A 24.6 kg spraying drone lands on two skids, so 2,000 are needed a year. Each skid passes through two moulded feet with 18 mm bores, 32 mm long and centred 62 mm ahead of and behind its middle, and an M3 bolt crosses each foot through its centre, 20° off level. Soft sleeves and end caps are pushed on from both ends, and ground contact has to reach at least 220 mm from the middle each way so that the drone doesn't tip. Allow for a 3 g landing in mud in which one end of a skid takes its whole half of the load, 361 N.

Straight tube does this job, sawn to length and drilled twice, with no tool to pay for. The feet fix the outside at 18 mm, so only wall, length and alloy are open.

I make it 500 mm long. With 6 mm at each end left to the caps, the soft sleeves can reach 244 mm from the middle, past the 220 mm asked.

The worst landing puts 361 N at that point, 166 mm beyond the foot's edge. With a 1.5 mm wall the tube sees 361 × 166 / 296 mm³ = 202 MPa. 6061-T6 yields at about 240 MPa, so it springs back. A 1 mm wall would see 279 MPa and stay bent.

The two 3.4 mm bolt holes go straight through, 62 mm either side of the middle. They run 20° off level, still close to the neutral axis for an upward load, and lie inside the feet. Black anodising protects the tube.

The part in build123d (millimetres):

```python
"""Skid. It runs along z from one end at z = 0, so its middle is at z = 250; the bolt holes run along x."""

import math
from build123d import *

M3_CLEAR = 3.4
SKID_L = 500
LEG_Y = 62
LEG_D = 18
LEG_WALL = 1.5
ADD = Mode.ADD
CUT = Mode.SUBTRACT
X = Vector(1, 0, 0)
Z = Vector(0, 0, 1)
BOTH = (1, -1)


def tan(angle):
    return math.tan(math.radians(angle))


def facing(origin, way):
    return Plane(origin, z_dir=way)


def outline(points, plane=Plane.XY, r=0):
    with BuildSketch(plane) as sketch:
        with BuildLine():
            Polyline(*points, close=True)
        make_face()
        if r:
            fillet(sketch.vertices(), r)
    return sketch.sketch


def turned(profile, *planes, mode=ADD):
    """Revolves a profile of (radius, height) about the normal of each plane."""
    with BuildPart() as one:
        revolve(outline(profile, Plane.XZ), Axis.Z)
    return add([plane * one.part.solid() for plane in planes or [Plane.XY]], mode=mode)


def peg(d, heights, *planes, draft=0, mode=ADD):
    """A round boss on each plane, one way or both."""
    steps = sorted((0, *heights)) if isinstance(heights, tuple) else sorted((0, heights))
    steps = steps if draft else [steps[0], steps[-1]]
    return turned([(0, steps[0]), *((d / 2 - abs(h) * tan(draft), h) for h in steps), (0, steps[-1])], *planes, mode=mode)


def hole(d, heights, *planes, draft=0):
    """A round hole from each plane; with draft it widens as it goes."""
    return peg(d, heights, *planes, draft=-draft, mode=CUT)


def tube(d, bore, length):
    with BuildPart() as part:
        with BuildSketch():
            Circle(d / 2)
            Circle(bore / 2, mode=CUT)
        extrude(amount=length)
    return part.part


with BuildPart() as skid:
    add(tube(LEG_D, LEG_D - 2 * LEG_WALL, SKID_L))
    hole(M3_CLEAR, (LEG_D, -LEG_D), *(facing(Z * (SKID_L / 2 + s * LEG_Y), X) for s in BOTH))

result = skid.part
```
